- Job: the floor on which one person stands to refill a ball-throwing machine.
- Datum: centre of the middle bearer's top face; x across, y to the rear.
- It rests on three level steel tubes, each 40 mm wide and 720 mm long, centred at y = −245, 0 and +245.
- Each tube has four 3.8 mm holes in its top, at x = ±110 and ±300.
- Side limits: two posts at the rear stand 720 mm apart, inside to inside.
- Front limit: a lifting column passes at y = −310.
- Load: 1,000 N from a standing person, anywhere.
- Indoors and outdoors in dry weather, with dew and grit.
- 40 a year.

The floor has to carry a person between bearers whose edges are 205 mm apart. I use a flat plate of 3 mm 5052 aluminium, laser cut and powder coated.

With 1,000 N at mid-span spread over 300 mm of width, the moment is 51 N m and the stress 114 MPa, against a yield of about 190 MPa. At 2 mm the same load gives 256 MPa, and the plate would stay bent.

The plate measures 710 × 530 mm. That leaves 5 mm to each post, covers the full width of the outer bearers and stops 45 mm short of the lifting column. The corners have a 10 mm radius.

Twelve 5.5 mm holes match the bearers' holes and take 4.8 mm self-tapping screws, so the plate comes off from above. It has no folds, so at a free side edge about half the width helps: 228 MPa, above yield. A shoe covering 100 mm of the span lowers this to about 172 MPa, which has to be tested. The long cut edges must be deburred.

Dew makes smooth powder coat slippery, so the top gets two sheets of self-adhesive outdoor anti-slip grit, each 700 × 220 mm, one centred between each two neighbouring rows of screws. They end 12.5 mm from the screws' centres, so the screws still come out, and leave bare strips of at most 32.5 mm, too narrow to stand on. They go onto the finished coat, degreased and dry, with their corners rounded against peeling, and are replaced when the grit wears smooth.

The model, in CadQuery:

```python
"""Platform."""

import cadquery as cq

CLEAR = {3: 3.4, 4: 4.5, 5: 5.5, 6: 6.6, 8: 9, 10: 11, 16: 17.5}  # clearance holes
TUBE, HALF = 40, 20  # the usual square tube
BASE_X = 380  # middle of each rear post, to either side of x = 0
BASE_INSIDE = BASE_X - HALF
REAR_Y = 1390
FLOOR_T = 3
BEARERS_Y, BEARER_SCREWS_X = (900, 1145, REAR_Y), (-300, -110, 110, 300)

# the two anti-slip sheets on its top are not drawn
plate = (
    cq.Workplane("XY")
    .box(
        2 * BASE_INSIDE - 10,
        BEARERS_Y[2] - BEARERS_Y[0] + TUBE,
        FLOOR_T,
        centered=(True, True, False),
    )
    .edges("|Z")
    .fillet(10)
    .faces(">Z")
    .workplane(origin=(0, 0, 0))
    .pushPoints([(x, y - BEARERS_Y[1]) for y in BEARERS_Y for x in BEARER_SCREWS_X])
    .hole(CLEAR[5])
)

result = plate
```
